- Stops a curved battery door flush with its drum, and gives the door's cam lock something to hold.
- Datum: the drum's upright axis, at the lock's height; angles from the lock.
- Drum and door: inside radius 231 mm, 4 mm thick. The drum's opening ends at 9.5°, the shut door at 9°.
- Cam: 35 mm long from the lock's axis, 16 mm wide. Its near face lies 16.2 mm behind the door's outer surface, square to the lock.
- Two M4 x 10 screws come through the drum from outside, at 14°, 24 mm apart in height.
- A hand may pull the shut door with 100 N.
- Made 12 times a year.

The piece meets a curved wall on one side and a flat, turning cam on the other. Printing in PA12 gives both faces without a fixture, and 12 a year suit it.

It is a curved block, 16 mm thick and 44 mm high, against the drum's inside. It runs about 12 mm past the opening's edge, so the door lands on it at the same radius as the drum.

Behind that lip I cut a flat pocket, 0.5 mm clear of the cam's near face. The cam overlaps the lip by about 10 mm, and the pocket ends 6 mm beyond its tip. The lip is 8 to 10 mm thick. 100 N on a 16 mm lever gives it about 3.5 MPa.

At the screws the block keeps its full 16 mm. The 9 mm deep holes take melted-in M4 inserts, because threads cut in nylon would wear.

CAD program (FreeCAD, mm):

```python
"""Door striker. Screwed to the drum from outside: the door shuts against it, and the lock's cam turns behind it.

The drum's axis is z, and z = 0 lies 320 mm below the lock. Bearings count in degrees from -y toward +x: the lock is at -114.5, and the brief's angles run from there to the more negative side.
"""

import FreeCAD as App
import Part
from FreeCAD import Vector

SIDES = (-1, 1)
BODY_R = 235
DRUM_T = 4
INNER_R = BODY_R - DRUM_T
DOOR_FROM = -124
LOCK_AT, LOCK_Z, STRIKER_AT, STRIKER_PITCH = -114.5, 320, -128.5, 24


def around(bearing, z, r=BODY_R):
    """A place on an upright cylinder: z points outward, y up."""
    turn = App.Placement(Vector(0, 0, z), App.Rotation(Vector(0, 0, 1), bearing))
    return turn * App.Placement(Vector(0, -r, 0), App.Rotation(Vector(1, 0, 0), 90))


def drill(shape, d, places, deep):
    """Holes that reach so far to both sides of each place."""
    for place in places:
        hole = Part.makeCylinder(d / 2, 2 * deep, Vector(0, 0, -deep))
        shape = shape.cut(hole.transformed(place.toMatrix()))
    return shape


def rolled(r0, r1, first, last, z0, z1):
    """A rectangle rolled round the body's axis, between two bearings."""
    base, axis = Vector(0, 0, z0), Vector(0, 0, 1)
    piece = Part.makeCylinder(r1, z1 - z0, base, axis, last - first)
    piece.rotate(Vector(0, 0, 0), axis, first - 90)
    return piece.cut(Part.makeCylinder(r0, z1 - z0, base, axis))


STRIKER_SCREWS = [(STRIKER_AT, LOCK_Z + s * STRIKER_PITCH / 2) for s in SIDES]
LOCK_PLACE = around(LOCK_AT, LOCK_Z)
LOCK_L = 16  # barrel length under the head
LOCK_CAM = 35  # cam length from the plug's axis

striker = rolled(INNER_R - 16, INNER_R, DOOR_FROM - 7, DOOR_FROM + 3, LOCK_Z - 22, LOCK_Z + 22)
cam_room = Part.makeBox(2 * LOCK_CAM + 12, 200, 30, Vector(-LOCK_CAM - 6, -100, -LOCK_L + 0.3 - 30))
striker = striker.cut(cam_room.transformed(LOCK_PLACE.toMatrix()))
striker = drill(striker, 5, [around(a, z, INNER_R) for a, z in STRIKER_SCREWS], 9)

result = striker
Part.show(result)
```
